Please design the work surface of a laminar flow bench for tissue culture. It is wiped with 70% ethanol all day, and half a litre spilled on it must not get through to the fans below.

In mm, x from the centre, y back from the front edge, z up from the floor:
- Three beams carry it, 100 wide and ending at x ±580, at y 115, 290 and 465, with upper faces at z 768.8.
- Legs, out to x ±600, and a deck behind y 411 have their tops at z 725.
- A wall closes the back at y 600; sealant fills the joint.
- Glazing channels, 11 wide, stand on it along x ±592 from y 40 back. M3 screws hold each at y 90 and 550.
- An M4 earthing screw comes up through the deck at x 0, y 589.

It carries a 20 kg instrument on four feet; take 230 N. People also grip the front edge to roll the bench. Plan for 300 a year.

Ethanol and constant wiping would wear through a coat, so the top is bare stainless steel 304, polished. It is one sheet of 1.21 mm, laser cut and bent, with its corners welded and dressed so that no open seam holds liquid.

The beams allow thin sheet: nowhere does it span more than 85 mm. One instrument foot of 58 N in the middle of that span, spread over a width equal to it, gives (58 x 85 / 4) / (85 x 1.21² / 6) = 59 MPa, well below yield.

All four edges turn down 45 mm, level with the tops of legs and deck, and hide the beams. Front and rear then turn inward by 20 mm. In front this gives the hands a folded edge instead of a cut one. But fingers that pull the bench hook behind the lip, onto its cut edge, and the sides end in a cut edge too. Left square from the laser, these edges could cut the skin. So the whole blank is deburred, and the edges of lips and sides are rounded to 0.3 mm on both faces, before the sheet is bent. At the rear the lip lies on the deck and takes the nut of the earthing screw.

The rear bend's outer radius of 2.4 mm leaves a groove along the wall for sealant. The only holes in the surface, four for pressed-in M3 nuts, are covered by the glazing channels. That alone does not make them tight, as ethanol creeps under a channel and down the screw's thread: each hole gets a ring of silicone sealant round it before the channel is screwed down. The 11 mm channel leaves room for it, 3.4 mm on each side of the 4.2 mm hole.

The part in FreeCAD (millimetres):

```python
"""Worktop."""

import FreeCAD as App
import Part
from FreeCAD import Vector

T = 1.21
RELIEF, SEAM, LIP = 3.2, 0.2, 20
EDGE_R = 0.3  # on the cut edges that hands reach; the whole blank is deburred
WIDTH = 1200
SIDE = WIDTH / 2
WALL_Y = 600
DECK_Z = 725
TOP_Z = 770
PANE_X = SIDE - 8
PANE_Y = 40
SILL_L = WALL_Y - PANE_Y
CHANNEL_SCREW_IN = 50
CLINCH_HOLE = {3: 4.2, 4: 5.4}
FLIP = App.Rotation(Vector(1, 0, 0), 180)
XZ = App.Rotation(Vector(1, 0, 0), 90)
YZ = App.Rotation(Vector(1, 1, 1), 120)


def within(frames, places):
    return [frame + at for frame in frames for at in places]


def channel_holes(length):
    return [Vector(0, s * (length / 2 - CHANNEL_SCREW_IN), 0) for s in (-1, 1)]


SILL_AT = [Vector(x, WALL_Y - SILL_L / 2, TOP_Z) for x in (-PANE_X, PANE_X)]
BOND_AT = Vector(0, WALL_Y - 11, DECK_Z)  # earths the worktop to the deck
CLINCH_NUTS = {  # thread: seats of the nuts
    3: within(SILL_AT, channel_holes(SILL_L)),  # each hole is ringed with sealant under its channel
    4: [BOND_AT],
}


def folded(plane, corners, length, t=T):
    """A strip folded to the left at each corner; the metal lies to the left of the line."""
    line = [Vector(x, y, 0) for x, y in corners]
    left = [Vector(a.y - b.y, b.x - a.x, 0).normalize() for a, b in zip(line, line[1:])]
    other = [c + (m + n) * (t / (1 + m.dot(n))) for c, m, n in zip(line, left[:1] + left, left + left[-1:])]
    section = Part.Face(Part.makePolygon(line + other[::-1] + line[:1]))
    section.translate(Vector(0, 0, -length / 2))
    strip = section.extrude(Vector(0, 0, length))
    rims = [line[0], line[-1], other[0], other[-1]]  # the strip's long cut edges
    for points, radius in ((line[1:-1], 2 * t), (other[1:-1], t), (rims, EDGE_R)):
        edges = [e for e in strip.Edges if any(e.CenterOfMass.distanceToPoint(p) < 0.001 for p in points)]
        strip = strip.makeFillet(radius, edges)
    return strip.transformed(App.Placement(Vector(0, 0, 0), plane).toMatrix())


def tray(w, d, h, lip=0):
    """A tray open to +z, with closed and relieved corners; the two walls along x may end in a lip."""
    walls = [(-d / 2, h), (-d / 2, 0), (d / 2, 0), (d / 2, h)]
    # drawn as folded; the corners are then welded shut and dressed
    ends = folded(XZ, [(-w / 2, h), (-w / 2, 0), (w / 2, 0), (w / 2, h)], d - 2 * RELIEF)
    sides = folded(YZ, [(lip - d / 2, h), *walls, (d / 2 - lip, h)] if lip else walls, w - 2 * RELIEF)
    weld_h = h - RELIEF * (2 if lip else 1)
    end_l = d - 2 * (T + SEAM)
    welds = [Part.makeBox(T, end_l, weld_h, Vector(x, -end_l / 2, RELIEF)) for x in (-w / 2, w / 2 - T)]
    welds += [Part.makeBox(w, T, weld_h, Vector(-w / 2, y, RELIEF)) for y in (-d / 2, d / 2 - T)]
    return ends.multiFuse([sides] + welds).removeSplitter()


def pierce(shape, places, d):
    return shape.cut([Part.makeCylinder(d / 2, 8, at - Vector(0, 0, 4)) for at in places])


top = tray(WIDTH, WALL_Y, TOP_Z - DECK_Z, lip=LIP)
top = top.transformed(App.Placement(Vector(0, WALL_Y / 2, TOP_Z), FLIP).toMatrix())
for thread, places in CLINCH_NUTS.items():
    top = pierce(top, places, CLINCH_HOLE[thread])

result = top
Part.show(result)
```
